Inside the arm of a camera turret, a micro servo must sit exactly in line with the shaft it turns, held against 0.38 N m; that takes one mounting each for 80 turrets a year. Measured from the arm's flat pad outward, with the shaft's axis as centre, the servo's ears rest at 8.1 mm with M2 screws 8.6 above and 19.2 below the axis, and its 11.6 mm collar and a 5.6 mm gear cover centred 6.6 below reach in to 0.2 mm past the pad's plane. Between those screws its case, 22.8 x 12.2 mm, runs from 6.1 above to 16.7 below the axis and reaches in to 3.8 mm from the pad. Behind the pad a machined 19.04 mm bore holds the shaft's bearing 2 mm down, a 12.5 mm shaft head turns to within 0.5 mm of the pad, and the pad takes 2.2 mm tapping screws 14.5 mm to either side.

The flat pad can't centre anything, but the bearing's bore is machined on the shaft's own axis. So the bracket has a spigot of 19.01 mm that enters that bore. It is 1.9 mm long, which leaves 0.1 mm to the bearing and shuts it in without clamping it. Inside, it is relieved to 15 mm for the turning head.

I mill it from aluminium 6061: a 2 mm plate with two posts rising to 8.1 mm under the servo's ears, each tapped M2. A 12.2 mm hole passes the collar, and a notch 6.4 mm wide lets the gear cover through plate and spigot.

The two fixing holes are 3 mm for 2.2 mm screws, so the spigot and not the screws decides the bracket's position. The servo floats on its own screws until the spline has centred it. The bracket's fixing screws stand 29 mm apart, and 0.38 N m puts only 13 N on each. The outline is a rounded diamond round posts and screws.

The model, in build123d:

```python
"""Tilt servo bracket. Shuts in the driven bearing and carries the tilt servo, which floats on its screws until the spline has centred it.

The arm's pad is at z = 0 and the shaft's axis is z, which points outward; +x is up in the turret."""

import math
from build123d import *

PILOT_PLAY = 0.03
TILT_SERVO = dict(length=22.8, width=12.2, axis=6.1, up=6.8, down=15.9, ears=32.3, pitch=27.8, across=0, hole=2.3, collar=11.6, collar_h=4, cover=5.6, cover_x=-6.6, spline=4.8, teeth=21, spline_h=3, screw=2)
EAR_T = 2.5
DRIVE_FACE, IDLE_FACE, TILT_SEAT = 30.3, 35.8, 4.6  # from the turret's middle to the inner faces of its two arms; depth of the bearing's seat behind each
TILT_BORE = 19
TILT_BEARING_W = 5
TRUNNION_HEAD_T = 1.5
DRIVE_END, IDLE_END = (face + TILT_SEAT + TILT_BEARING_W + TRUNNION_HEAD_T for face in (DRIVE_FACE, IDLE_FACE))
TILT_SEAT_D = TILT_BORE + 0.04
BRACKET_T, BRACKET_SCREW_Y, BRACKET_SCREW_HOLE, BRACKET_POST, BRACKET_TAP = 2, 14.5, 3, (4.6, 7, 1.5), 5
BRACKET_CORNERS = [((17, 0), 10), ((0, -19), 3.5), ((-26, 0), 4), ((0, 19), 3.5)]  # and their radii
BRACKET_SPIGOT_D, BRACKET_SPIGOT_L, BRACKET_RELIEF, BRACKET_HOLE = TILT_SEAT_D - PILOT_PLAY, 1.9, 15, 12.2  # centres it in the bearing's own seat
BRACKET_NOTCH_W, BRACKET_NOTCH_X = TILT_SERVO["cover"] + 0.8, -9  # room for the servo's gear cover: its width, and the centre of its round end
BRACKET_X = DRIVE_FACE + TILT_SEAT + TILT_BEARING_W + BRACKET_SPIGOT_L + 0.1
TILT_SERVO_X = DRIVE_END + 0.3 + TILT_SERVO["collar_h"] + TILT_SERVO["up"]
BRACKET_H = TILT_SERVO_X - EAR_T - BRACKET_X
DOWN = (Align.CENTER, Align.CENTER, Align.MAX)
SIDES, CUT = (-1, 1), Mode.SUBTRACT


def half_section(points):
    """A closed outline of (radius, height) points, ready to revolve about z."""
    with BuildSketch(Plane.XZ) as outline:
        Polygon(*points, align=None)
    return outline.sketch


def ear_holes(servo):
    middle = servo["axis"] - servo["length"] / 2
    return sorted({(middle + i * servo["pitch"] / 2, j * servo["across"] / 2) for i in SIDES for j in SIDES})


def drilled(d, depth):
    """A blind hole down from z = 0, with the point of a 140 degree drill."""
    return revolve(half_section([(0, 0), (d / 2, 0), (d / 2, -depth), (0, -depth - d / 2 * math.tan(math.radians(20)))]), Axis.Z, mode=Mode.PRIVATE)


def bracket_outline():
    with BuildSketch() as outline:
        Polygon(*[corner for corner, _ in BRACKET_CORNERS[::-1]], align=None)
        for corner, radius in BRACKET_CORNERS:
            fillet(outline.vertices().sort_by_distance((*corner, 0))[0], radius)
    return outline.sketch


ears = ear_holes(TILT_SERVO)
with BuildPart() as bracket:
    extrude(bracket_outline(), BRACKET_T)
    Cylinder(BRACKET_SPIGOT_D / 2, BRACKET_SPIGOT_L, align=DOWN)
    with BuildSketch():
        with Locations(*ears):
            RectangleRounded(*BRACKET_POST)
    extrude(amount=BRACKET_H)
    Cylinder(BRACKET_RELIEF / 2, BRACKET_SPIGOT_L, align=DOWN, mode=CUT)
    Hole(BRACKET_HOLE / 2)
    with BuildSketch():
        SlotCenterPoint((BRACKET_NOTCH_X / 2, 0), (BRACKET_NOTCH_X, 0), BRACKET_NOTCH_W)
    extrude(amount=BRACKET_H, both=True, mode=CUT)
    with Locations(*[(0, s * BRACKET_SCREW_Y, 0) for s in SIDES]):
        Hole(BRACKET_SCREW_HOLE / 2)
    with Locations(*[(x, y, BRACKET_H) for x, y in ears]):
        add(drilled(1.6, BRACKET_TAP + 1), mode=CUT)
        Cylinder(1, BRACKET_TAP, align=DOWN, mode=CUT)

result = bracket.part
```
